We need a lid for the service opening in a mobile robot's deck. Below it are contactors and live terminals, fed by a 22.2 V battery; wheel spray and drips must stay out.

Datum is the centre of the opening, which measures 258 x 208 mm with 10 mm corners. Eight M4 threads stand around it in the deck: at the corners and mid-sides of a 316 x 226 mm rectangle. A closed-cell foam gasket, 2 mm thick, lies between and should be squeezed to 1.4 mm.

The lid is lifted out upwards through a window of 342 x 252 mm clear in the floor above, whose rim stands 8 mm over the deck. A technician opens it by hand, often, and no lead may be fixed to it. Nothing stands on it. Yearly need: 60.

A flat plate does this job; there is nothing to carry, and only a knob to attach. I cut it by laser from 1.5 mm steel DC01 and powder coat it. Hands hold the lid by its outline, which the laser leaves sharp, so I break that by 0.3 mm on both faces before coating.

At 334 x 244 mm it reaches 9 mm past the screw centres and still passes the window above with 4 mm on every side. It overlaps the opening by 38 mm at the ends and 18 mm along the sides, which gives the gasket a broad land. The corners have a 6 mm radius, so they do not catch while the lid is lifted out.

The eight holes are 4.5 mm for M4. The mid-side screws halve the free spans to 158 and 113 mm, so the thin sheet presses the foam between the corners as well. With thumb screws in these holes the lid opens without a tool, which the low voltage allows.

Without a knob there would be nothing to lift it by: it lies 5 mm below the window's rim with only 4 mm free round it, and the foam is flush with its edge, so no finger gets under. A ninth hole of 4.5 mm in its middle takes the knob, held by an M4 screw from below with a sealing washer. That screw goes in with thread lock, so that it can't drop on the terminals.

The part in build123d (millimetres):

```python
"""Deck hatch. A plain lid, which no lead is fixed to or lies across; under it are contactors and live terminals.
Z points up. The centre of the opening, on the deck's top face, is at (0, -13, 200); the lid's underside lies 1.4 above it, on the squeezed gasket"""

from build123d import *

CLEAR = {2.5: 2.9, 3: 3.4, 4: 4.5, 5: 5.5, 6: 6.6, 8: 9}
DECK = 200
SHELL_T = 1.5
HATCH_Y = -13
HATCH = (334, 244, 6)
HATCH_HOLES = (316, 226)
GASKET_FITTED = 1.4
HATCH_Z = DECK + GASKET_FITTED
EDGE_BREAK = 0.3  # on the outline, which hands hold


def outline(corners, plane=Plane.XY):
    """A face through corners (x, y); a third number rounds that corner, or chamfers it if negative."""
    if sum(a[0] * b[1] - a[1] * b[0] for a, b in zip(corners, [*corners[1:], corners[0]])) < 0:
        corners = corners[::-1]
    with BuildSketch(plane) as sketch:
        Polygon(*[c[:2] for c in corners], align=None)
        for x, y, size in (c for c in corners if len(c) == 3):
            corner = sketch.vertices().sort_by_distance((x, y, 0))[0]
            fillet(corner, size) if size > 0 else chamfer(corner, -size)
    return sketch.sketch


def turned(*corners, mode=Mode.ADD):
    """Revolves a half section, given as (diameter, z), about Z."""
    revolve(outline([(c[0] / 2, *c[1:]) for c in corners], Plane.XZ), Axis.Z, mode=mode)


def drill(places, d, depth, sink=0, sunk=0, point=False):
    """Holes into -z of each place; sink is a countersink's diameter, which lies sunk below the surface."""
    mouth = [(sink + 2 * (sunk + 0.5), 0.5), (d, -sunk - (sink - d) / 2)] if sink else [(d, 0.5)]
    with BuildPart(mode=Mode.PRIVATE) as tool:
        turned((0, 0.5), *mouth, (d, -depth), (0, -depth - 0.3 * d * point))
    with Locations(*places):
        add(tool.part, mode=Mode.SUBTRACT)


HATCH_SCREWS = [Pos(i * HATCH_HOLES[0] / 2, HATCH_Y + k * HATCH_HOLES[1] / 2, DECK) for i in (-1, 0, 1) for k in (-1, 0, 1) if i or k]

with BuildPart() as p:
    with BuildSketch(Pos(0, HATCH_Y, HATCH_Z)):
        RectangleRounded(*HATCH)
    extrude(amount=SHELL_T)
    levels = p.edges().group_by(Axis.Z)
    chamfer([*levels[0], *levels[-1]], EDGE_BREAK)
    drill([at * Pos(0, 0, GASKET_FITTED + SHELL_T) for at in HATCH_SCREWS], CLEAR[4], 3)
    drill([Pos(0, HATCH_Y, HATCH_Z + SHELL_T)], CLEAR[4], 3)  # for the knob, whose screw comes from below with a sealing washer

result = p.part
```
